- Four of these hold the upper plate of a small quadcopter above the lower one: 800 a year.
- Between the plates stands a stack of circuit boards whose screws end 12 mm above the lower plate. They must not touch the upper one.
- From below, an M2 screw reaches 3 mm past the lower plate's face. From above, another reaches 4.5 mm past the upper plate's underside.
- Printed mounts slide over each piece from above, with a bore of 3.8 mm.
- Loads are small: a 21 g battery on the upper plate at 20 g, 4.2 N shared by four. The joints are undone for repairs.
- Every gram counts; the whole craft has to stay under 100 g.

With the board screws ending at 12 mm, I make the piece 14 mm long, which leaves 2 mm free below the upper plate.

The load would allow almost any material, so thread life and weight decide. The screws come out at each repair, and 7075-T6 aluminium holds a small thread well for little mass. It turns cleanly from bar, which suits 800 a year.

The diameter is 3.5 mm. That slides into the 3.8 mm bores with 0.15 mm a side and leaves 0.75 mm of wall outside an M2 thread.

A 1.6 mm tapping hole runs right through. Each end is threaded 6 mm deep, more than either screw reaches, so neither can bottom before it clamps. Chamfers of 0.3 mm at the ends help the printed mounts on.

CAD program (CadQuery, mm):

```python
"""Standoff."""

import cadquery as cq

STANDOFF_D, STANDOFF_L, STANDOFF_CHAMFER = 3.5, 14, 0.3
STANDOFF_TAP = 6
TAP_DRILL = 1.6
M2 = 2


def make_standoff():
    return (
        cq.Workplane("XY")
        .circle(STANDOFF_D / 2)
        .extrude(STANDOFF_L)
        .edges("%CIRCLE")
        .chamfer(STANDOFF_CHAMFER)
        .faces(">Z")
        .workplane()
        .hole(TAP_DRILL)
        .faces("<Z")
        .workplane()
        .hole(M2, STANDOFF_TAP)
        .faces(">Z")
        .workplane()
        .hole(M2, STANDOFF_TAP)
    )


result = make_standoff()
```
